Behind the brush roller of a floor robot, a ramp leads the dirt up into a throat. The ramp ends short of the floor, and this part must bridge the rest so that crumbs do not slip beneath.

- The ramp rises rearward at 50 degrees from a line on the floor. It is solid from 3.1 to 11 mm above the floor, and that face is free for fixing from 4.3 mm up. Below that a ridge stands in front of it, all along its foot: its top is level, 4.3 mm above the floor and 1 mm deep, and its upright front is 1.2 mm high above the ramp's plane.
- The roller's bristle tips pass 1.8 mm from the ramp's plane.
- Measured sideways from the roller's middle, there is room to 75.4 mm on each side.
- Two fore-and-aft wires, 1.2 mm thick, cross the plane at 26 mm either side of the middle. Their centres lie 3.1 mm above the floor.
- It slides over tiles, joints and grit at 0.28 m/s, sometimes wet, and must not scratch.
- 50,000 a year.

Only something soft can touch the floor all the time, ride over tile joints and leave no marks. A strip of EPDM does that and stands water. It is extruded, cut to length and notched with a simple die.

The strip is 1.3 mm thick. That leaves 1.8 - 1.3 = 0.5 mm to the bristles, which sweep over it without catching. Its lower edge, thinned to 0.8 mm, lies on the floor, and the first 3.1 / sin 50 = 4 mm hang free and can bend. The upper 7.7 mm of its 13.5 mm width are bonded to the ramp and end 10.3 mm up, just below the ramp's end.

The ridge at the ramp's foot stands 1.2 x cos 50 = 0.77 mm proud of the ramp's plane. It would push a flat strip, 0.8 mm thick, out that far: the edge would hang 0.5 mm above the floor, and only 0.2 mm would be left to the bristles. So a groove 0.8 mm deep runs all along the strip's back and takes the ridge. It reaches from 3.9 to 5.8 mm from the edge, and the ridge from 4 to 5.6 mm. Over the ridge, 1.3 - 0.8 = 0.5 mm of rubber is left. The strip bends most easily there, but as the robot drives forward, the floor drags the lip back against the ridge's front, which supports it.

It is 150 mm long, 0.4 mm short of the room at each end. Two notches, 1.6 mm wide and 5.2 deep, let the wires through: their tops cross the strip 3.7 / sin 50 = 4.8 mm from the edge.

The model, in build123d:

```python
"""Scraper. A rubber lip that lies on the ramp and carries it on down to the floor, at x = 0; it is grooved for the ridge at the ramp's foot, and notched for the wires."""

from build123d import *

DRAFT = 0.6
ROLLER_L = 160
SHIELD_T = 4
CORE_L = ROLLER_L - 2 * SHIELD_T
SCRAPER_T = 1.3
EDGE_T = 0.8  # at the floor
SCRAPER_W = 13.5
RIDGE_GROOVE = [(3.9, 0), (4.8, 0.8), (5.1, 0.8), (5.8, 0)]  # in the back; the ridge's corner comes to 4.97, 0.77
GUARD_WIRE_Y = 26


def rect(x0, x1, y0, y1, r=0):
    with BuildSketch() as sketch:
        with Locations(((x0 + x1) / 2, (y0 + y1) / 2)):
            Rectangle(abs(x1 - x0), abs(y1 - y0))
        if r:
            fillet(sketch.vertices(), r)
    return sketch.sketch


def prism(sketch, start, end, draft=DRAFT, plane=Plane.XY):
    """The sketch extruded from start to end, narrowing by the draft on its way."""
    solids = []
    for face in sketch.faces():
        face, way = face if face.normal_at().Z > 0 else -face, Vector(0, 0, abs(end - start))
        solid = Solid.extrude_taper(face, way, draft) if draft else Solid.extrude(face, way)
        solids.append(plane.location * Pos(0, 0, start) * (solid if end > start else solid.mirror(Plane.XY)))
    return solids[0] if len(solids) == 1 else Compound(solids)


def pad(sketch, start, end, draft=DRAFT, plane=Plane.XY):
    add(prism(sketch, start, end, draft, plane))


def outline(*corners):
    with BuildSketch() as sketch:
        Polygon(*corners, align=None)
    return sketch.sketch


notches = [rect(-1, 5.2, y - 0.8, y + 0.8) for y in (-GUARD_WIRE_Y, GUARD_WIRE_Y)]

# the extruded section, in x and z, with its back at z = 0
section = outline((0, 0), *RIDGE_GROOVE, (SCRAPER_W, 0), (SCRAPER_W, SCRAPER_T), (RIDGE_GROOVE[0][0], SCRAPER_T), (0, EDGE_T))

with BuildPart() as scraper:
    pad(section, 1 - CORE_L / 2, CORE_L / 2 - 1, 0, Plane.XZ)
    add([prism(notch, -1, SCRAPER_T + 1, 0) for notch in notches], mode=Mode.SUBTRACT)

result = scraper.part
```
